- Upright shaft that carries and turns a planetary mill's table; belts drive its lower end.
- Datum: deck top, z = 0.
- Table: underside at z = 178, bore 60, 25 thick, six 13.5 holes on a circle of 100 for M12 screws from above.
- Bearings: two taper roller 30212, bore 60, in a housing that ends at z = 126. The cones' outer faces are at z = 113.75 and 9.25. A locking nut M60 x 2, 11 thick, sets them from below.
- Seals: lip on 80 at z = 115 to 125, lip on 55 at z = -14 to -4. The upper one is pushed up out of the way during fitting.
- Pulley: bore 50, hub from z = -18 to -82, key 14 x 9 x 50, held by a washer and an M16 bolt.
- Loads: 245 N m; 3.6 kN down; 1.2 kN sideways at z = 428; belt pull of about 1.5 kN at z = -45.
- Quantity: 60 a year.

Everything except the table goes on from below, so, but for a relief behind the thread, the diameters only step down: flange 130, seal land 80, bearing seat 60, seal land 55, pulley seat 50. The M60 thread is no larger than the seat, and the lower cone passes over it.

The worst bending is at the upper bearing: 1.2 kN x 314 mm over 21,200 mm³ is 18 MPa. At the pulley, taking only the 44.5 left under the keyway, 245 N m gives 14 MPa in shear. I use 42CrMo4 without hardening: turned, keyway milled, seats ground.

The flange is 17 thick, enough thread for the M12 screws, with a radius of 3 beneath. A spigot of 59.97 centres the table. The 80 land is 47 long, so the upper seal can wait above the housing while the shaft goes in.

The lower end stops 2 short of the pulley's hub, so the end washer clamps the hub and not the shaft.

CAD program (OpenSCAD, mm):

```openscad
// Main shaft.

$fn = 96;

BASE_H = 420;
DECK_Z = 250;
KERB = 14;
LABYRINTH_H = 8;
LABYRINTH_GAP = 2;
TABLE_Z = BASE_H + KERB + LABYRINTH_GAP - LABYRINTH_H;
TABLE_PCD = 100;
TABLE_SPIGOT = 60;
CONE_D = 60;
SEAL_LAND = 80;
MAIN_BEARING = [23.75, 19];
UPPER_CUP = 90;
UPPER_CONE = UPPER_CUP + MAIN_BEARING[0];
PULLEY_SEAT = 50;
PULLEY_HUB = [-82, -18];
MAIN_KEY_Z = -49;
MAIN_KEY = 50;
KEY_W = 14;
KEY_H = 9;
KEY_SUNK = 5.5;
KEY_SEAT = KEY_W - 0.04;  // P9 in the shaft
M5 = 0.02;
SLIP = 0.03;
CONE_SEAT = CONE_D + M5;
MAIN_THREAD = [-3, 8];
MAIN_TOP = TABLE_Z - DECK_Z;
MAIN_FLANGE = 17;  // under the flange is room for the split sleeve that drives the upper seal home
MAIN_SHAFT_OUT = [
    [PULLEY_SEAT - SLIP, PULLEY_HUB[0] + 2, 1],
    [PULLEY_SEAT - SLIP, PULLEY_HUB[1]],
    [55, PULLEY_HUB[1], 0.5],
    [55, MAIN_THREAD[0]],
    [CONE_D, MAIN_THREAD[0], 1.5],
    [CONE_D, MAIN_THREAD[1]],
    [57, MAIN_THREAD[1]],
    [57, 12],
    [CONE_SEAT, 12],
    [CONE_SEAT, UPPER_CONE],
    [SEAL_LAND, UPPER_CONE, 1],
    [SEAL_LAND, MAIN_TOP - MAIN_FLANGE, -3],
    [130, MAIN_TOP - MAIN_FLANGE, 1],
    [130, MAIN_TOP, 1],
    [TABLE_SPIGOT - SLIP, MAIN_TOP],
    [TABLE_SPIGOT - SLIP, MAIN_TOP + 15, 1]
];
PITCH = [[4, 0.7], [5, 0.8], [6, 1], [10, 1.5], [12, 1.75], [16, 2], [20, 2.5]];  // ISO coarse threads
eps = 0.01;

function unit(v) = v / norm(v);

// The points that replace the square corner p, with u and v pointing to its neighbours.
function corner(p, u, v, c) =
    c > 0 ? [p + c * u, p + c * v]
    : c < 0 ? [for (a = [0 : 3.75 : 90]) p - c * (u + v) + c * (v * cos(a) + u * sin(a))]
    : [p];

// A turned piece from its corners: [diameter, z, chamfer if positive or fillet if negative].
module turned(outside) {
    last = len(outside) - 1;
    points = [
        [0, outside[0][1]],
        for (o = outside) [o[0] / 2, o[1]],
        [0, outside[last][1]]
    ];
    rotate_extrude($fn = 240)
        polygon([
            points[0],
            for (i = [0 : last])
                let (p = points[i + 1], c = len(outside[i]) > 2 ? outside[i][2] : 0)
                each corner(p, unit(points[i] - p), unit(points[i + 2] - p), c),
            points[last + 2]
        ]);
}

// Tapped two diameters deep below z = 0, and drilled three pitches further.
module blind_thread(d) {
    pitch = lookup(d, PITCH);
    drilled = 2 * d + 3 * pitch;
    translate([0, 0, -2 * d])
        cylinder(d = d, h = 2 * d + eps);
    translate([0, 0, -drilled])
        cylinder(d = d - pitch, h = drilled);
}

module shaft_keyway(d, z, length) {
    translate([d / 2 - KEY_SUNK, 0, z])
        rotate([0, 90, 0])
            linear_extrude(2 * KEY_H)
                hull()
                    for (s = [-1, 1])
                        translate([s * (length - KEY_SEAT) / 2, 0])
                            circle(d = KEY_SEAT);
}

module table_holes() {
    for (a = [0 : 60 : 300])
        rotate([0, 0, a])
            translate([TABLE_PCD / 2, 0, MAIN_TOP - MAIN_FLANGE - eps])
                cylinder(r = 6, h = MAIN_FLANGE + 2 * eps);  // M12
}

module shaft() {
    difference() {
        turned(MAIN_SHAFT_OUT);
        shaft_keyway(PULLEY_SEAT, MAIN_KEY_Z, MAIN_KEY);
        translate([0, 0, MAIN_SHAFT_OUT[0][1]])
            rotate([180, 0, 0])
                blind_thread(16);
        table_holes();
    }
}

shaft();
```
